A lifting robot's floor plate is stiffened by a box of upright webs round its lift. This part closes one end of the box and holds up an electronics shelf.

Heights are from the plate's upper face, widths from the middle.
- Two side webs end against its inner face. Their outer faces are at ±190 and their tops at 82.
- The plate is 8 thick, with two slots, 34.4 x 4.4, at ±50 to locate the part.
- The shelf's underside is at 97. Its M4 screws come from above at ±173, 27 beyond the inner face.
- 5 mm leads pass between part and shelf.
- Two lift screws stand on the plate at ±135, inside the box, and each presses down with up to 4.4 kN.
- The shelf and its boxes weigh up to 5 kg.
- It is joined permanently to plate and side webs. 600 a year.

The part has to be stiff upright and carry a light shelf, so one piece of sheet can do both. I laser-cut it from 4 mm S355, which welds well to plate and side webs. It is 380 wide, to cover the side webs' ends, and 82 high like them. Even if it took both screw loads alone, 51 mm from the side webs, the stress would be 4,400 x 51 / (4 x 82² / 6) = 50 MPa.

Two tabs, 30 long, drop 6 mm into the plate's slots and set the web for welding without a fixture; they end 2 mm short of the underside.

The shelf rests on two ears, 34 wide, bent outward from the top edge with an 8 mm inner radius. Both bends lie on one line, so one stroke makes them level with each other. Each ear is tapped M4 through its 4 mm. Between the ears the top edge stays 15 mm under the shelf, and the leads pass there.

CAD program (OpenSCAD, mm):

```openscad
// Cross web. Its inner face lies in y = 0; two ears at the top carry a shelf. z = 0 is the ground, 38 below the plate's upper face.

$fn = 96;

CLEARANCE = 30;
FLOOR_T = 8;
FLOOR = CLEARANCE + FLOOR_T;
WEB_T = 4;
WEB_X = 186;
WEB_TOP = 120;
WEB_BEND = 8;
CROSS_TABS = [-50, 50];
TAB_L = 30;
TAB_H = 6;
EAR_X = 173;
EAR_W = 34;
EAR_L = 38;
EAR_HOLE = 27;
SHELF_Z = 135;
BOTH = [1, -1];
eps = 0.01;

function arc(centre, r, from, to, steps = $fn / 4) =
    [for (i = [0:steps]) let (a = from + (to - from) * i / steps) centre + r * [cos(a), sin(a)]];

// The section of a bent strip, WEB_T thick, with the inner radius WEB_BEND.
module ear_section() {
    outer = WEB_BEND + WEB_T;
    centre = [outer, SHELF_Z - outer];
    polygon(concat(
        [[0, WEB_TOP - 1]],
        arc(centre, outer, 180, 90),
        [[EAR_L, SHELF_Z], [EAR_L, SHELF_Z - WEB_T]],
        arc(centre, WEB_BEND, 90, 180),
        [[WEB_T, WEB_TOP - 1]]
    ));
}

module ear() {
    difference() {
        rotate([90, 0, 90])
            linear_extrude(EAR_W, center = true)
                ear_section();
        translate([0, EAR_HOLE, SHELF_Z - WEB_T - eps])
            cylinder(d = 4, h = WEB_T + 2 * eps);
    }
}

module web() {
    translate([-(WEB_X + WEB_T), 0, FLOOR])
        cube([2 * (WEB_X + WEB_T), WEB_T, WEB_TOP - FLOOR]);
    for (x = CROSS_TABS)
        translate([x - TAB_L / 2, 0, FLOOR - TAB_H])
            cube([TAB_L, WEB_T, 2 * TAB_H]);
    for (s = BOTH)
        translate([s * EAR_X, 0, 0])
            ear();
}

web();
```
